The centre of a six-rotor drone, one arm along x. Heights are from the arms' axis.

- Six eight-sided aluminium arms, 38 mm across flats, every 60°, inner ends at radius 81; drilled upright for M4 at radii 102 and 144. Leads leave each through a 32 mm way.
- Their 58 mm collars bear on it at radius 169.
- Power board: hexagon 146 across flats, underside at -27, four M3 at radius 68, 30° off x.
- In line with the arms: deck, underside at +31, six M3 at radius 88; cover, seats at +36, six M3 at radius 159.
- Four leg flanges at (±100, ±62, -36), four M4 each, 20 × 38 mm, turned 20° outward.
- Battery leads: 46 mm grommet at (0, 22), socket underneath on M4 at (±29, 140). Status light: 8 mm, rear wall, x = 16.
- Each rotor lifts 150 N at radius 825.
- Outdoors; 500 a year.

The arms decide this piece. 150 N acting 656 mm beyond the socket's mouth is 98 N m, and over 88 mm of socket that is a couple of at least 1.1 kN at its ends. I need long, true sockets in a light box, so I mould it in glass-filled nylon, 340 × 328 × 74 mm, with 3 mm walls, a 3.5 mm floor and 2 mm ribs.

Moulding the sockets would take six slides and leave draft in the fit. At 500 a year I mill them through the ribs instead, 38.35 mm across flats and without draft. Cross ribs stand at radii 102, 123 and 144, two of them at the arm bolts, whose bosses reach 26 mm above and below the axis.

The middle stays open as a six-sided well, 156 mm across, for the board and plugs. Rain that gets in leaves through a 6 mm hole in its floor. At 2.5 mm, surface tension could hold 4 × 0.072 / (9810 × 0.0025) = 12 mm of water above the hole's lower edge, so up to 8 mm would stand on the 3.5 mm floor, and the power board lies only 5.5 mm above it. At 6 mm it holds 4.9 mm, which leaves 1.4 mm on the floor. The screws for board, deck and cover go into threaded inserts.

The part in CadQuery (millimetres):

```python
"""Body."""

import math
import cadquery as cq

ARMS = range(6)
ARM_STEP = 60
DRAFT = 0.6
LEAD_IN = 0.6  # the chamfer at the mouth of each socket
BODY_TOP, BODY_BOTTOM, RIB_TOP = 38, -36, 31
FACE_R, FACE_HALF, SIDE_HALF, WAIST = 170, 34, 29, (132, 60)
BODY_WALL, FLOOR, BODY_CORNER = 3, 3.5, 8
RIB, CELL_CORNER = 2, 2.5
WELL_R = 78  # across the flats of the central well, halved
SOCKET_HALF = 22
PAD_R, PAD_D = 169, 59
CROSS_RIBS = (102, 123, 144)
ROOT_BOLTS, ROOT_BOSS_D, ROOT_BOSS_Z = (102, 144), 10, 26
CABLE_BORE = 32
INSERT_D = 4
BOSS_D = 8.5
CANOPY_SCREW_R, CANOPY_SEAT = 159, 36
DECK_SCREW_R = 88
GROMMET_AT, GROMMET_HOLE = (0, 22), 46  # passes the main leads with their lugs and sensor
DRAIN_AT, DRAIN_D = (0, -70), 6  # wide enough that surface tension can't hold water up to the power board
MAIN_SOCKET_Y = 140
MAIN_SCREW_X = 29
STATUS_D, STATUS_X = 8, 16
BOARD_Z = -27
BOARD_SCREWS = [(68, a) for a in (30, 150, 210, 330)]
ARM_AF = 38
ARM_FROM = 81
ARM_CORNER = 8  # the radius of the mill that cuts its socket
ARM_PLAY = 0.35  # takes the extrusion's tolerance
LEG_TOP = (100, 62)
LEG_BEARING = 20
LEG_BOLTS = [(x, y) for x in (-10, 10) for y in (-19, 19)]


def tan(degrees):
    return math.tan(math.radians(degrees))


def polar(radius, degrees):
    return radius * math.cos(math.radians(degrees)), radius * math.sin(math.radians(degrees))


def turned(point, degrees):
    (x, y), (c, s) = point, polar(1, degrees)
    return x * c - y * s, x * s + y * c


def both_sides(points):
    """An outline from its right half, which is listed from front to back."""
    return [*points, *((-x, y) for x, y in reversed(points))]


def outline(points, radius=0.0, inset=0.0):
    """A polygon with rounded corners, set in from the given points."""
    wire = cq.Wire.makePolygon([cq.Vector(x, y, 0) for x, y in points], close=True)
    if inset:
        wire = wire.offset2D(-inset, "intersection")[0]
    face = cq.Face.makeFromWires(wire)
    if radius:
        face = face.fillet2D(radius, face.Vertices())
    return face


def regular(across_flats, sides):
    """A polygon with a flat toward +x."""
    return outline([polar(across_flats / 2 / math.cos(math.pi / sides), (k + 0.5) * 360 / sides) for k in range(sides)])


def drafted(faces, z0, z1, draft=DRAFT):
    """Prisms that have these outlines at z0 and narrow toward z1 by the draft."""
    prisms = [cq.Solid.extrudeLinear(face, cq.Vector(0, 0, z1 - z0), draft) for face in faces]
    return cq.Workplane(obj=cq.Compound.makeCompound(prisms)).translate((0, 0, z0))


def along_x(body):
    """Turns what was built along z to lie along x."""
    return body.rotate((0, 0, 0), (0, 1, 0), 90)


def octagon_bar(across_flats, x0, x1):
    """An eight-sided bar along x."""
    return along_x(drafted([regular(across_flats, 8)], x0, x1, 0))


def peg(diameter, z0, z1, draft=DRAFT, at=(0, 0)):
    """A round pin of this diameter at z0, which widens toward z1 by the draft."""
    height = abs(z1 - z0)
    return cq.Solid.makeCone(
        diameter / 2, diameter / 2 + height * tan(draft), height,
        cq.Vector(at[0], at[1], z0), cq.Vector(0, 0, math.copysign(1, z1 - z0)),
    )


LEG_FLANGES = [
    cq.Location((sx * LEG_TOP[0], sy * LEG_TOP[1], 0), (0, 0, 1), math.degrees(math.atan2(sy * tan(LEG_BEARING), sx)))
    for sx, sy in ((1, 1), (-1, 1), (-1, -1), (1, -1))
]
LEG_HOLES = [(flange * cq.Location((x, y, 0))).toTuple()[0][:2] for flange in LEG_FLANGES for x, y in LEG_BOLTS]
MAIN_SCREWS = [(side * MAIN_SCREW_X, MAIN_SOCKET_Y) for side in (-1, 1)]


def body_outline(inset=0.0):
    right = [turned((FACE_R, -FACE_HALF), -ARM_STEP), turned((FACE_R, FACE_HALF), -ARM_STEP), (WAIST[0], -WAIST[1]), (FACE_R, -SIDE_HALF)]
    return outline(both_sides(right + [(x, -y) for x, y in reversed(right)]), max(BODY_CORNER - inset, 3), inset)


def socket_bore():
    """What is milled out for one arm: collar seat, eight-sided bore and cable way."""
    cable_way = cq.Workplane("YZ", origin=(WELL_R - 2, 0, 0)).circle(CABLE_BORE / 2).extrude(PAD_R - WELL_R + 2)
    collar_seat = cq.Workplane("YZ", origin=(PAD_R, 0, 0)).circle(PAD_D / 2).extrude(FACE_R + 1 - PAD_R)
    return (
        along_x(drafted([arm_outline(ARM_PLAY / 2)], ARM_FROM, PAD_R, 0))
        .union(along_x(arm_lead_in(PAD_R, -1)))
        .union(cable_way)
        .union(collar_seat)
    )


def socket_pockets():
    """The rib grid above one arm socket's roof, the deep one under it, and room for its bolts."""
    def cells(edges, half):
        grid = []
        for a, b in zip(edges, edges[1:]):
            x0, x1 = a + RIB / 2, b - RIB / 2
            for y0, y1 in ((-half, -RIB / 2), (RIB / 2, half)):
                grid.append(outline([(x0, y0), (x1, y0), (x1, y1), (x0, y1)], 1.2))
        return grid

    edges = [WELL_R + BODY_WALL - RIB / 2, *CROSS_RIBS, FACE_R - BODY_WALL + 0.6]
    roof = [(ARM_AF, BODY_BOTTOM), (ARM_AF, -12), (7.5, ARM_AF / 2 - 0.5)]
    under = drafted(cells(edges, ARM_AF / 2), BODY_BOTTOM, ARM_AF / 2 + 1).intersect(
        cq.Workplane("YZ").polyline(both_sides(roof)).close().extrude(FACE_R)
    )
    pockets = (
        drafted(cells(edges, SOCKET_HALF - BODY_WALL), RIB_TOP, 10)
        .cut(octagon_bar(2 * SOCKET_HALF, WELL_R, PAD_R))
        .union(under)
    )
    for x in ROOT_BOLTS:
        at = (x, 0)
        for way, rim in ((1, RIB_TOP), (-1, BODY_BOTTOM)):
            pockets = pockets.union(peg(ROOT_BOSS_D + 1, way * ROOT_BOSS_Z, rim, 2, at))
        pockets = pockets.cut(peg(ROOT_BOSS_D - 1, -ROOT_BOSS_Z, ROOT_BOSS_Z - 4, at=at))
        pockets = pockets.cut(peg(ROOT_BOSS_D, ROOT_BOSS_Z, ROOT_BOSS_Z - 5, 1, at))
        for way in (1, -1):
            pockets = pockets.union(peg(4.5, 0, way * ROOT_BOSS_Z, at=at))
    return pockets


def bay_cells():
    """The central well, and the deep cells between the sockets."""
    cells = (
        cq.Sketch()
        .face(body_outline(BODY_WALL + 0.4).outerWire())
        .face(regular(2 * (WELL_R + BODY_WALL), 6).outerWire(), mode="s")
    )
    for k in range(3):
        cells.rect(4 * FACE_R, 2 * SOCKET_HALF, angle=k * ARM_STEP, mode="s")
    cells.push(LEG_FLANGES).rect(80, RIB, mode="s").reset()
    cells.rect(RIB, 2 * FACE_R, mode="s")
    cells.push([(0, -128), (0, 128)]).rect(110, RIB, mode="s").reset()
    cells.face(regular(2 * WELL_R, 6).outerWire())
    cells.clean()
    rounded = [
        cq.Face.makeFromWires(
            cell.outerWire().offset2D(-CELL_CORNER - 0.5)[0].offset2D(CELL_CORNER)[0].offset2D(0.5, "intersection")[0]
        )
        for cell in cells
    ]
    return sorted(rounded, key=lambda cell: cell.Center().Length)


def body_moulding():
    floor = BODY_BOTTOM + FLOOR
    screws = [(polar(CANOPY_SCREW_R, k * ARM_STEP), CANOPY_SEAT) for k in ARMS] + [(polar(DECK_SCREW_R, k * ARM_STEP), RIB_TOP) for k in ARMS]
    pockets = socket_pockets()
    well, *bays = bay_cells()
    # the well's outer wall, which keeps its corners sharp all the way down
    well_wall = drafted([regular(2 * (WELL_R + BODY_WALL + (RIB_TOP - floor) * tan(DRAFT)), 6)], floor, RIB_TOP)
    left_bays = drafted([bay for bay in bays if bay.Center().x < 0], RIB_TOP, floor).cut(well_wall)
    body = (
        drafted([body_outline()], BODY_TOP, BODY_BOTTOM)
        .faces("<Z").edges().fillet(2.5)
        .cut(drafted([body_outline(BODY_WALL)], BODY_TOP, RIB_TOP, 1))
        .cut(left_bays)
        .cut(left_bays.mirror("YZ"))
        .cut(drafted([well], RIB_TOP, floor))
    )
    for k in ARMS:
        body = body.cut(pockets.rotate((0, 0, 0), (0, 0, 1), k * ARM_STEP))
    # bosses for the inserts of canopy, deck and power board
    bosses = [peg(BOSS_D, top, SOCKET_HALF - 1, 1, at) for at, top in screws]
    bosses += [peg(BOSS_D, BOARD_Z, floor - 1, 1, polar(*at)) for at in BOARD_SCREWS]
    body = body.union(cq.Compound.makeCompound(bosses))
    for points, z in (([at for at, top in screws], SOCKET_HALF + 1), ([polar(*at) for at in BOARD_SCREWS], floor - 1)):
        body = body.cut(cq.Workplane("XY", origin=(0, 0, z)).pushPoints(points).circle(INSERT_D / 2).extrude(14))
    for points, diameter in ((LEG_HOLES + MAIN_SCREWS, 4.5), ([DRAIN_AT], DRAIN_D)):
        body = body.cut(cq.Workplane("XY", origin=(0, 0, floor)).pushPoints(points).circle(diameter / 2).extrude(-FLOOR - 1))
    return body.cut(peg(GROMMET_HOLE, BODY_BOTTOM, floor, 1, GROMMET_AT))


REAR_Y = turned((FACE_R, FACE_HALF), ARM_STEP)[1] - BODY_TOP * tan(DRAFT)


def arm_outline(grow=0.0):
    section = regular(ARM_AF + 2 * grow, 8)
    return section.fillet2D(ARM_CORNER + grow, section.Vertices())


def arm_lead_in(mouth, inward, grow=ARM_PLAY / 2):
    """The chamfer of an eight-sided socket along z."""
    return drafted([arm_outline(grow + LEAD_IN)], mouth, mouth + inward * LEAD_IN, 45)


body = body_moulding()
bore = socket_bore()
for k in ARMS:
    body = body.cut(bore.rotate((0, 0, 0), (0, 0, 1), k * ARM_STEP))
body = body.cut(
    cq.Workplane("ZX", origin=(0, REAR_Y, 0)).center(0, STATUS_X).circle(STATUS_D / 2).extrude(5, both=True)
)

result = body
```
